A child's toy aircraft needs a door under its battery box that opens only with a screwdriver and never lets go of its screw. Origin: floor under the aircraft's middle, front -y.

The box's rim lies at z 17: 28 wide, from y -24 to 27, corners rounded 6.5 in front and 10 behind. Behind the rear wall is a catch, 5.3 wide, with a ledge whose top is at z 15.8, from y 27.2 to 28.8. In front, at (0, -21), a brass M2 insert sits in a boss 5.8 across, its lower face at z 17.5. In front of it the box's wall, 0.9 thick, has a notch 6.2 wide, from the rim up to z 17.7. The screw is M2 x 5, with a head 3.5 x 1.3 and a bare neck 1.4 across and 1.5 long.

The cell, 25 x 37, must rest at z 16.1. Behind it, at y 23.7, a loose plug must rest at z 17.0. In a 1.2 m fall the cell bears down with 38 N. The floor is far below; stay above z 12. 200,000 a year.

One screw in front and a tongue behind are enough, and the door swings out on the tongue once the screw is loose. I mould it in ABS as a tray 2 deep with the box's outline. Its floor and rim are 1.1 thick, which puts the cell at z 16.1.

The tongue is 5 wide, 1 thick and 1.6 long, 0.2 above its ledge. In the fall it carries about 17 N. Even with that near its tip, 17 x 1.2 / 0.83 is 25 MPa, which ABS stands.

The screw's head is sunk in a recess 1.5 deep, so it can't scrape. Under it is 1.0 of material with a 1.6 hole. The M2 thread is driven through once, and after that the screw hangs by its 1.4 neck and stays with the door. The boss round the hole meets the insert's boss at z 17.5. Two ribs near the rear end carry the plug at rim height.

The part in FreeCAD (millimetres):

```python
"""Battery door."""

import math
import FreeCAD as App
import Part
from FreeCAD import Vector

WALL = 0.9
FLOOR = 0.8
DRAFT = math.tan(math.radians(0.6))
PLAY = 0.2  # between two mouldings
BOX_W = 28
BOX_FRONT = -24
BOX_REAR = 27
BOX_CORNERS = (6.5, 10)  # front and rear
BOX_Z = 17
DOOR_Z = 15
DOOR_WALL = 1.1
DOOR_SCREW_Y = -21  # its head is sunk in the door
DOOR_SEAT_Z = DOOR_Z + 1.5
DOOR_BOSS_Z = DOOR_SEAT_Z + 1
DOOR_BOSS_R = 2.9
DOOR_SCREW_HEAD = (3.5, 1.3)
DOOR_HOLE_D = 1.6  # the screw is driven through it once, and then hangs in it by its neck
TONGUE_W = 5
TONGUE_L = 1.6
CELL_SOCKET = (5.9, 3.4, 8)  # BT2.0 on a tail: it lies loose behind the cell and comes out with it
POCKET_Y = 23.7
FENCE_W = 8  # width of a fence in the box, between the cell and its plug: the door's two ribs stand in line with its ends


def block(x0, x1, y0, y1, z0, z1):
    """A drafted block, of this outline at z0 and narrower at z1."""
    d = (z1 - z0) * DRAFT
    wedge = Part.makeWedge(x0, z0, -y1, -y1 + d, x0 + d, x1, z1, -y0, -y0 - d, x1 - d)
    return wedge.rotated(Vector(0, 0, 0), Vector(1, 0, 0), 90)


def box_outline(inset, z, spline_sides=()):
    """The battery box's outline at z, drawn in by inset, with splines on these sides (-1 left, 1 right)."""
    x = BOX_W / 2 - inset
    y0, y1 = BOX_FRONT + inset, BOX_REAR - inset
    front, rear = (corner - inset for corner in BOX_CORNERS)
    up = Vector(0, 0, 1)
    edges = [
        Part.makeLine(Vector(-x + front, y0, z), Vector(x - front, y0, z)),
        Part.makeCircle(front, Vector(x - front, y0 + front, z), up, 270, 360),
        Part.makeLine(Vector(x, y0 + front, z), Vector(x, y1 - rear, z)),
        Part.makeCircle(rear, Vector(x - rear, y1 - rear, z), up, 0, 90),
        Part.makeLine(Vector(x - rear, y1, z), Vector(-x + rear, y1, z)),
        Part.makeCircle(rear, Vector(-x + rear, y1 - rear, z), up, 90, 180),
        Part.makeLine(Vector(-x, y1 - rear, z), Vector(-x, y0 + front, z)),
        Part.makeCircle(front, Vector(-x + front, y0 + front, z), up, 180, 270),
    ]
    for i, e in enumerate(edges):
        if any(side * e.CenterOfMass.x > 1 for side in spline_sides):
            edges[i] = e.Curve.toBSpline(e.FirstParameter, e.LastParameter).toShape()
    return Part.Wire(edges)


def box_body(inset, z0, z1, spline_sides):
    """The battery box's outline, drawn in by inset at z0 and narrower at z1."""
    return Part.makeLoft([box_outline(inset, z0, spline_sides),
                          box_outline(inset + abs(z1 - z0) * DRAFT, z1)], True, True)


def edges_at(shape, z):
    """The edges that lie level at z."""
    return [e for e in shape.Edges if abs(e.BoundBox.ZMin - z) < 0.05 and abs(e.BoundBox.ZMax - z) < 0.05]


y, tongue = BOX_REAR, DOOR_Z + FLOOR + PLAY
door = box_body(0, BOX_Z, DOOR_Z, (-1, 1))
door = door.makeChamfer(0.6, edges_at(door, DOOR_Z))
door = door.cut(box_body(DOOR_WALL, BOX_Z, DOOR_Z + DOOR_WALL, (1,)))
door = door.makeChamfer(0.3, edges_at(door, DOOR_Z + DOOR_WALL))

profile = [(y - 0.5, tongue), (y + TONGUE_L - 0.4, tongue), (y + TONGUE_L, tongue + 0.25), (y + TONGUE_L, BOX_Z - 0.25),
           (y + TONGUE_L - 0.4, BOX_Z), (y - 0.5, BOX_Z)]
points = [Vector(-TONGUE_W / 2, py, pz) for py, pz in profile]
parts = [Part.Face(Part.makePolygon(points + points[:1])).extrude(Vector(TONGUE_W, 0, 0))]
for x in (-(FENCE_W - WALL) / 2, (FENCE_W - WALL) / 2):
    parts.append(block(x - DOOR_WALL / 2, x + DOOR_WALL / 2, POCKET_Y - CELL_SOCKET[1] / 2, y - DOOR_WALL / 2,
                       DOOR_Z + 0.7, BOX_Z))
parts.append(Part.makeCylinder(DOOR_BOSS_R, DOOR_BOSS_Z - DOOR_Z - 0.7, Vector(0, DOOR_SCREW_Y, DOOR_Z + 0.7)))
door = door.multiFuse(parts).removeSplitter()

screw = Vector(0, DOOR_SCREW_Y, DOOR_Z)
door = door.cut(Part.makeCylinder(DOOR_SCREW_HEAD[0] / 2 + PLAY, DOOR_SEAT_Z - DOOR_Z, screw))
door = door.cut(Part.makeCylinder(DOOR_HOLE_D / 2, DOOR_BOSS_Z - DOOR_Z, screw))

result = door.removeSplitter()
Part.show(result)
```
